- Floor of a 10-inch desk or wall rack; joins its two side panels. 3,000 a year, indoors, in view.
- Datum: centre of the underside; y rearward, z up.
- Panels stand on it: outer faces x = ±138.84, ends y = ±148.75, corners cut back 9.5 mm. Their M5 threads: sides y = -80 and 90, z = 12.5; ends x = ±125, z = 18. The frame is squared at these screws.
- Feet: M5 screws from below at x = ±125, y = ±100, into the panels' flanges; up to 196 N each, on 8.5 mm steel bushes.
- Pressed-in M5 earth stud at (95, 130), 5 mm hole.
- Two rear wall screws, 150 mm apart, 5 mm shank, 10 mm heads: enter at z = 10.25, rest at z = 17.25, up to 178 N each.
- Gear fronts start at z = 27.5.
- Cooling air for 80 W enters here, without a fan.

The feet push directly under the panels' flanges, so the deck is clamped rather than bent, and 1 mm DC01 steel is enough. It is turret-punched, folded five times and powder coated.

The skirts are 25 mm high: they take both rows of screws and stay 2.5 mm below the gear. The side skirts' inner faces are at 139 mm, which leaves 0.16 mm for two coats. Screw holes of 6.5 mm give the M5 screws 0.75 mm all round for squaring.

The keyholes are 10.5 and 5.5 mm wide, so they still pass the wall screws when coated. They keep 5 mm of metal above and below, and bearing is 178 N / (5 × 1 mm) = 36 MPa.

Air enters through 367 staggered 4 mm holes and 22 slots across the front bend. The corners are relieved and left unwelded. The front has a 10 mm chamfer, which the panels' cut corners clear, and the side skirts have slanted slots.

The model, in FreeCAD:

```python
"""Base tray."""

from math import cos, radians, sin, tan
import FreeCAD as App
import Part
from FreeCAD import Vector

WIDTH = 280
DEPTH = 300
TRAY_T, TRAY_R, SKIRT, CHAMFER = 1, 1, 25, 10
TRAY_BEND = TRAY_R + TRAY_T
DECK_Y = CHAMFER / 2  # the middle of the deck
TOE = CHAMFER - DEPTH / 2 + TRAY_BEND * tan(radians(45 / 2))  # where its flat begins
CORNER_GAP, RELIEF = 0.3, 1  # the corners are relieved and left unwelded
VENT_D, VENT_PITCH, VENT_COLUMNS, VENT_ROWS = 4, 10, 17, 21
VENT_STEP = VENT_PITCH * sin(radians(60))
GRILLE_W, GRILLE_PITCH, GRILLE_COUNT = 3, 10, 22
GRILLE_SKIRT, GRILLE_SLOPE = 7, 10  # reach of each slot from the bend, along skirt and chamfer
GILL_L, GILL_W, GILL_ANGLE, GILL_PITCH, GILL_COUNT, GILL_Z = 14, 2, 45, 10, 14, 16
KEY_D, KEY_W, KEY_RISE, KEY_SPAN = 10.5, 5.5, 7, 150  # coated, the keyholes take 5 mm wall screws
THREAD = 5
CLEAR_D = 6.5
SIDE_SCREW_SPAN, SIDE_SCREW_Z = 170, SKIRT / 2
END_SCREW_X, END_SCREW_Z = 125, 18
FOOT_X = 125
FOOT_Y = 100
EARTH_AT = (95, 130)
SIDES = (-1, 1)
SIDE_SCREW_Y = [DECK_Y + s * SIDE_SCREW_SPAN / 2 for s in SIDES]
FEET = [(s * FOOT_X, e * FOOT_Y) for s in SIDES for e in SIDES]
BASE_HOLES = {CLEAR_D: FEET, THREAD: [EARTH_AT]}


def polygon(corners):
    """A flat face inside its corners."""
    return Part.Face(Part.makePolygon([*corners, corners[0]]))


def folded(corners, t, r, along):
    """A strip folded inside its corners, which run from top to top; extruded along a vector."""

    def bent(section, radius):
        block = section.extrude(along)
        bends = [
            e for e in block.Edges
            if abs((e.Vertexes[1].Point - e.Vertexes[0].Point).dot(along)) > 1e-3
            and e.CenterOfMass.z < corners[0].z - t
        ]
        return block.makeFillet(radius, bends)

    up = Vector(0, 0, 2 * t)
    raised = [corners[0] + up, *corners[1:-1], corners[-1] + up]  # the cavity is open at the top
    outside = bent(polygon(corners), r + t)
    cavity = bent(polygon(raised).makeOffset2D(-t, join=2), r)
    return outside.cut(cavity)


def slot(a, b, width, through):
    """A round-ended slot between the centres of its ends, extruded through a vector."""
    along = (b - a).normalize() * (width / 2)
    side = along.cross(Vector(through).normalize())
    outline = [
        Part.LineSegment(a + side, b + side),
        Part.Arc(b + side, b + along, b - side),
        Part.LineSegment(b - side, a - side),
        Part.Arc(a - side, a - along, a + side),
    ]
    return Part.Face(Part.Wire([c.toShape() for c in outline])).extrude(through)


def spread(pitch, count):
    """Evenly spaced positions, centred on zero."""
    return [(i - (count - 1) / 2) * pitch for i in range(count)]


def key_z(key_way):
    """The height of a keyhole's eye, with the whole keyhole centred on the skirt."""
    return SKIRT / 2 - key_way * (KEY_RISE + (KEY_W - KEY_D) / 2) / 2


key_way = 1
deck_holes = BASE_HOLES

w, d = WIDTH / 2, DEPTH / 2
start, end = TOE + RELIEF, d - TRAY_BEND - RELIEF

# Deck, chamfer, front and rear skirts
length = WIDTH - 2 * (TRAY_T + CORNER_GAP)
part = folded(
    [Vector(-length / 2, y, z)
     for y, z in [(-d, SKIRT), (-d, CHAMFER), (CHAMFER - d, 0), (d, 0), (d, SKIRT)]],
    TRAY_T, TRAY_R, Vector(length, 0, 0),
)

# Corner reliefs, and room for the side folds
for s in SIDES:
    relief = polygon([
        Vector(s * w, y, z)
        for y, z in [(d, 0), (d, TRAY_BEND), (CHAMFER - d, TRAY_BEND), (CHAMFER - d - TRAY_BEND, 0)]
    ])
    part = part.cut(relief.extrude(Vector(-s * (TRAY_BEND + RELIEF), 0, 0)))

# Side skirts, which cover the ends of the others
part = part.fuse(
    folded(
        [Vector(x, start, z) for x, z in [(-w, SKIRT), (-w, 0), (w, 0), (w, SKIRT)]],
        TRAY_T, TRAY_R, Vector(0, end - start, 0),
    )
)
for x in (-w, w - TRAY_T):
    skirt = polygon([
        Vector(x, y, z)
        for y, z in [(CHAMFER - TRAY_BEND - d, TRAY_BEND), (d, TRAY_BEND), (d, SKIRT), (-d, SKIRT), (-d, CHAMFER)]
    ])
    part = part.fuse(skirt.extrude(Vector(TRAY_T, 0, 0)))
part = part.removeSplitter()

# Screw holes at front and rear, keyholes at the rear
for s in SIDES:
    part = part.cut(
        Part.makeCylinder(CLEAR_D / 2, DEPTH, Vector(s * END_SCREW_X, d, END_SCREW_Z), Vector(0, -1, 0))
    )
    eye = Vector(s * KEY_SPAN / 2, d, key_z(key_way))
    part = part.cut(Part.makeCylinder(KEY_D / 2, TRAY_T, eye, Vector(0, -1, 0)))
    part = part.cut(slot(eye, eye + Vector(0, 0, key_way * KEY_RISE), KEY_W, Vector(0, -TRAY_T, 0)))

# Slanted slots and screw holes in the side skirts
for s in SIDES:
    angle = radians(s * GILL_ANGLE)
    half = Vector(0, cos(angle), sin(angle)) * ((GILL_L - GILL_W) / 2)
    gills = [Vector(s * w, DECK_Y + y, GILL_Z) for y in spread(GILL_PITCH, GILL_COUNT)]
    part = part.cut([slot(g - half, g + half, GILL_W, Vector(-s * TRAY_T, 0, 0)) for g in gills])
    part = part.cut([
        Part.makeCylinder(CLEAR_D / 2, TRAY_T, Vector(s * w, y, SIDE_SCREW_Z), Vector(-s, 0, 0))
        for y in SIDE_SCREW_Y
    ])

# Grille across the front bend
for along, inward, reach in (
    (Vector(0, 0, 1), Vector(0, 1, 0), GRILLE_SKIRT),
    (Vector(0, 1, -1).normalize(), Vector(0, 1, 1).normalize(), GRILLE_SLOPE),
):
    bends = [Vector(x, -d, CHAMFER) for x in spread(GRILLE_PITCH, GRILLE_COUNT)]
    part = part.cut([
        slot(b - along * (GRILLE_W / 2), b + along * (reach - GRILLE_W / 2), GRILLE_W, inward * TRAY_BEND)
        for b in bends
    ])

# Deck: fixing holes and the staggered vent field
for diameter, places in deck_holes.items():
    part = part.cut([Part.makeCylinder(diameter / 2, TRAY_T, Vector(x, y, 0)) for x, y in places])
for columns, rows in (VENT_COLUMNS, VENT_ROWS // 2 + 1), (VENT_COLUMNS + 1, VENT_ROWS // 2):
    part = part.cut([
        Part.makeCylinder(VENT_D / 2, TRAY_T, Vector(x, DECK_Y + y, 0))
        for x in spread(VENT_PITCH, columns)
        for y in spread(2 * VENT_STEP, rows)
    ])

result = part.removeSplitter()
Part.show(result)
```
